- Stops the turning column of a palletizing robot at both ends of its swing, and trips its limit switches.
- It hangs under a steel turntable and turns with it. Sizes are from the turning axis and from the table's underside.
- Two shock absorbers, one for each direction: axis on a 331 mm radius, 35 mm below the table, head 35 mm across, stroke 23 mm. Each lies on the tangent at half stroke.
- In mid-range the dog's middle stands 153° round the axis from the head of each absorber at rest. The dog should touch the head after 149.5° of turn.
- Switches: 12 mm faces on a 345 mm radius, 62 mm below the table, sensing across 2 mm.
- Room: from 308 mm radius (the bearing) to 383 mm (a skirt).
- Blow: 540 J, allow 30 kN.
- 120 a year.

Each absorber wants its blow along its own axis. It lies on the tangent at half stroke, and 23 mm on a 331 mm radius is 4° of turn. If the dog's faces are radial, the blow is never more than 2° out of square. The angles given leave 3.5° on each side of the dog's middle, so it is about 38 mm wide at the inner end and 43 mm at the outer.

I saw it from 40 by 60 mm S235 flat bar with both ends on the slant and weld it to the table. It covers radii from 315 to 355 mm, which takes in the switches fully and all but 1.5 mm of the absorber's head. It is 60 mm high, which leaves the switches their 2 mm.

The 30 kN act 35 mm below the weld. On a section of 40 by 41 mm that bends the root to about 95 MPa.

CAD program (CadQuery, mm):

```python
"""Slew dog. z = 0 is its free lower end; the face at z = 60 is welded to the table's underside."""

import math
import cadquery as cq

STOP_SIZE = 40
DOG_R, DOG_H, DOG_HALF = 335, 60, 3.5  # both faces of the dog are radial, this angle from its middle

# x from the slew axis
near, far = DOG_R - STOP_SIZE / 2, DOG_R + STOP_SIZE / 2
taper = math.tan(math.radians(DOG_HALF))

result = (
    cq.Workplane("XY")
    .polyline([(near, -near * taper), (far, -far * taper), (far, far * taper), (near, near * taper)])
    .close()
    .extrude(DOG_H)
)
```
